Where the floor of a plywood road case meets its side walls, something has to tie and guard the outside corner; two are needed per case, 300 a year. Both panels are 9 mm thick. Take zero at the front opening: edge profiles cover the first 26 mm and the last 26 mm of the 580 mm depth, and stand 1.5 mm proud of the panels. Steel corner braces lie over the outside from 3 to 43 mm in from each opening, and each has a 4.2 mm hole in either face, 35 mm in from the opening and 20 mm from the corner. When the full case is lifted by its sides, each joint carries up to 1000 N in shear. It scrapes over kerbs and truck floors.

The joint wants a continuous metal corner that lies flush with the edge profiles. A 1.5 mm thick aluminium angle does that, and 30 mm legs give the rivets room beside the 9 mm panel edges. It is stock 6063 angle, sawn to 528 mm so that it fits between the profiles, drilled in a jig and anodised.

Each leg has five 4.2 mm holes, 20 mm from the corner. The end ones are 9 mm from the ends, where the braces' holes fall, so one rivet holds brace, angle and panel. The other three are 125 mm apart about the middle. Five rivets share 1000 N at 200 N each, little for a 4 mm steel rivet.

The part in CadQuery (millimetres):

```python
"""Base angle. Its outside corner lies along Z, and Z = 0 is its front end, 26 mm in from the front opening."""

import cadquery as cq

SKIN = 1.5  # wall of the profiles, sheet of the fittings
RIVET_HOLE = 4.2
DEPTH = 580
LEG = 26
ANGLE, ANGLE_LINE, ANGLE_PITCH = 30, 20, 125
BRACE_LINE = 35


def row(count, pitch, middle=0):
    return [middle + (i - (count - 1) / 2) * pitch for i in range(count)]


def angle_section(leg):
    return [(0, 0), (leg, 0), (leg, SKIN), (SKIN, SKIN), (SKIN, leg), (0, leg)]


section = angle_section(ANGLE)
length = DEPTH - 2 * LEG
stations = [BRACE_LINE - LEG, *row(3, ANGLE_PITCH, length / 2), length - (BRACE_LINE - LEG)]
rivets = [(ANGLE_LINE, z) for z in stations]

bar = cq.Workplane("XY").polyline(section).close().extrude(length)
for plane in ("XZ", "YZ"):
    holes = cq.Workplane(plane).pushPoints(rivets).circle(RIVET_HOLE / 2).extrude(2 * SKIN, both=True)
    bar = bar.cut(holes)

result = bar
```
